A folding two-blade propeller turns on a drone's motor. Each blade swings on a shoulder screw whose lower end sits in the hub; this part holds the upper ends. Origin on the motor's axis.

- Pivot screws at x = ±27.5: 5 mm shoulders, 9 mm heads above. Their places must be true to 0.05 mm, for balance.
- At 4,200 rpm each blade pulls outward with 800 N, shared between hub and this part.
- Disc springs, 10 mm across, push up round each screw with 130 N.
- It rests on the hub's middle block, 36 mm long and 16 mm wide.
- Four M3 cap screws with 5.5 mm heads hold the hub: two at x = ±14 in that block, and two at y = ±14 beside it. All must be reachable with this part in place.
- Outdoors, handled when the blades are folded.
- 480 needed each year.

The two blades pull in opposite directions, so this part is a tie between the pivots. In 2 mm 6061 with 18 mm ends, the section through a pivot hole is (18 - 5.03) x 2 = 26 mm². Even the whole 800 N gives only 31 MPa.

The round ends cover the 10 mm springs and the 9 mm heads. The waist widens to 21 mm, because slots are cut there. Each slot is 10 x 6 mm and lets a 5.5 mm screw head and its key pass. The heads at y = ±14 begin 11.25 mm from the middle, 0.75 mm outside the waist, so the hub can be tightened or removed with the blades on. A 7 mm hole lies in the centre.

The outline is laser-cut from sheet. The pivot holes are finished afterwards to 5.03 mm, since a laser edge is too rough to hold a shoulder to 0.05 mm. Tumbling rounds the edges that fingers touch, and bare 6061 withstands the weather.

The part in build123d (millimetres):

```python
"""Hub plate."""

import math
from build123d import *

HUB_SCREW_R = 14
PIVOT_X = 27.5
PIVOT_D = 5
PIVOT_FIT = 0.03
HUB_PLATE_T = 2
HUB_PLATE_W = 18
HUB_PLATE_WAIST = 21
HUB_PLATE_EYE, HUB_PLATE_SLOT = 7, (10, 6)


def polar(radius, angles):
    return [(radius * math.cos(math.radians(a)), radius * math.sin(math.radians(a))) for a in angles]


HUB_SCREWS = polar(HUB_SCREW_R, range(0, 360, 90))


def hub_plate_sketch():
    end, waist = HUB_PLATE_W / 2, HUB_PLATE_WAIST / 2
    (x, y), = polar(1, [math.degrees(math.acos((waist - end) / PIVOT_X))])
    with BuildSketch() as plate:
        with BuildLine():
            for side in (1, -1):
                a, b = (side * waist * x, side * waist * y), (side * (PIVOT_X + end * x), side * end * y)
                ThreePointArc((-a[0], a[1]), (0, side * waist), a)
                Line(a, b)
                ThreePointArc(b, (side * (PIVOT_X + end), 0), (b[0], -b[1]))
                Line((b[0], -b[1]), (a[0], -a[1]))
        make_face()
        Circle(HUB_PLATE_EYE / 2, mode=Mode.SUBTRACT)
        with Locations(*HUB_SCREWS[::2]):
            SlotOverall(*HUB_PLATE_SLOT, mode=Mode.SUBTRACT)
        with Locations((-PIVOT_X, 0), (PIVOT_X, 0)):
            Circle((PIVOT_D + PIVOT_FIT) / 2, mode=Mode.SUBTRACT)
    return plate.sketch


sketch = hub_plate_sketch()
thickness = HUB_PLATE_T

with BuildPart() as part:
    extrude(sketch, thickness, dir=(0, 0, 1))

result = part.part
```
